To set the root angle, the operator cranks a heavy swivel round on its base. This pinion sits in the swivel and climbs along a curved rack fixed to the base.

Heights are from the swivel's underside. The rack has module 5, 296 teeth to the full circle and a 20 degree pressure angle; it lies from 2 to 27 mm below. The pinion's axis is 785 mm from the pivot. The swivel offers a 25 mm bore through a boss 45 mm thick, open at both ends. The base's deck is 45 mm below. The crank has a 17 mm square socket and comes from above. Beside the boss the swivel's body rises to 90 mm, 44 mm from the pinion's axis; the foot of the column on it comes as near as 54 mm, the column itself as near as 64 mm, and it reaches 780 mm.

The swivel and what it carries weigh about 1050 kg. With friction of 0.15 that is at most 1.5 kN at the teeth. It turns 85 degrees, about once a day, and is then clamped by other parts. Oil and chips reach it. Build rate: 30 a year.

The centre distance fixes the tooth count: 2 x 785 / 5 - 296 = 18. One crank turn moves the swivel 360 x 18 / 296 = 22 degrees, so the full range takes about four turns. A plain crank can't make them: for the 68 N m worked out below it needs an arm of some 300 mm, and that strikes the column. The square must be turned with a ratchet handle with the same 17 mm socket, swung to and fro on the side away from the column.

Pinion and shank are one piece. The teeth are 25 mm wide, as wide as the rack. Above them a 40 mm collar bears against the swivel's underside, and a 24.95 mm shank runs in the bore. It goes in from below, and a circlip above the boss carries its weight.

The square is 17 mm across flats and 20 mm long, and starts 12 mm above the boss so that the crank clears the circlip. It is the weakest place: 1.5 kN x 45 mm = 68 N m gives about 70 MPa in torsion.

That is easy for C45, and a few hand turns a day don't call for hardened teeth. It is turned, milled at the square, hobbed and blackened.

The model, in CadQuery:

```python
"""Swivel pinion."""

import math
import cadquery as cq


def polar(radius, angle):
    return radius * math.cos(math.radians(angle)), radius * math.sin(math.radians(angle))


def both(half, about=0):
    return about - half, about + half


PLAY = 0.05  # running and sliding fits
BACKLASH = 0.15
SLIDE_TOP = 790
SETTING_TEETH = 18
SETTING_SHANK = 25
SETTING_SQUARE = 17
CIRCLIP_BORE, CIRCLIP_WIDTH = 23.9, 1.2
CLAMP_GRIP = 45
RACK_MODULE = 5
RACK_Z = (763, 788)
SWIVEL_SQUARE = both(10, CLAMP_GRIP + 22)


def turned(start, *steps, lead):
    """A stepped shaft from z = start; each step is (diameter, z at which it ends); lead chamfers both ends."""
    points, z = [], start
    for d, end in steps:
        points, z = points + [(d / 2, z), (d / 2, end)], end
    first, last = points[0][0], points[-1][0]
    points = [(first - lead, start), (first, start + lead), *points[1:-1], (last, z - lead), (last - lead, z)]
    return cq.Workplane("XZ").polyline([(0, start), *points, (0, z)]).close().revolve(360, (0, 0, 0), (0, 1, 0))


def gear(module, teeth, z, backlash=BACKLASH):
    """A 20 degree involute gear between two heights; tooth 0 lies on +x. The teeth have the root fillet that the hob's round tip leaves."""
    pitch, slope, nose = module * teeth / 2, math.radians(20), 0.2 * module
    base, tip, root = pitch * math.cos(slope), pitch + module, pitch - 1.25 * module
    half, sunk = (math.pi * module / 2 - backlash) / (2 * pitch), pitch - root - nose

    def on_involute(r):
        return r, half + math.tan(slope) - slope - math.tan(math.acos(base / r)) + math.acos(base / r)

    def on_fillet(rolled):
        reach = 1 + nose / math.hypot(rolled, sunk)
        x, y = rolled * reach, pitch - sunk * reach
        return math.hypot(x, y), half + (sunk * math.tan(slope) + nose / math.cos(slope) + rolled) / pitch - math.atan(x / y)

    points = [on_fillet(sunk / math.tan(slope) * (k / 4) ** 2) for k in range(5)]
    foot = points[-1][0]
    points += [on_involute(foot + (tip - foot) * (k / 4) ** 1.5) for k in range(1, 5)]
    tooth = [*[(r, -angle) for r, angle in points], (tip, 0), *points[::-1], (root, math.pi / teeth), (root, 2 * math.pi / teeth - points[0][1])]

    profile = cq.Workplane("XY", origin=(0, 0, min(z))).moveTo(*polar(tooth[0][0], math.degrees(tooth[0][1])))
    for k in range(teeth):
        places = [polar(r, math.degrees(angle) + 360 * k / teeth) for r, angle in tooth]
        for n in range(1, len(places), 2):
            profile = profile.threePointArc(places[n], places[n + 1])
    return profile.close().extrude(abs(z[1] - z[0]))


def hand_square(z):
    """The square that takes the setting crank."""
    return (
        cq.Workplane("XY", origin=(0, 0, min(z)))
        .rect(40, 40)
        .rect(SETTING_SQUARE, SETTING_SQUARE)
        .extrude(abs(z[1] - z[0]))
    )


clip = CLAMP_GRIP + PLAY
pinion = (
    turned(
        -10,
        (SETTING_SHANK + 15, -PLAY),
        (SETTING_SHANK - PLAY, clip),
        (CIRCLIP_BORE, clip + CIRCLIP_WIDTH + 2 * PLAY),
        (SETTING_SHANK - PLAY, clip + 8),
        (22, SWIVEL_SQUARE[1]),
        lead=1,
    )
    .cut(hand_square(SWIVEL_SQUARE))
    .union(gear(RACK_MODULE, SETTING_TEETH, [z - SLIDE_TOP for z in RACK_Z]))
)

result = pinion
```
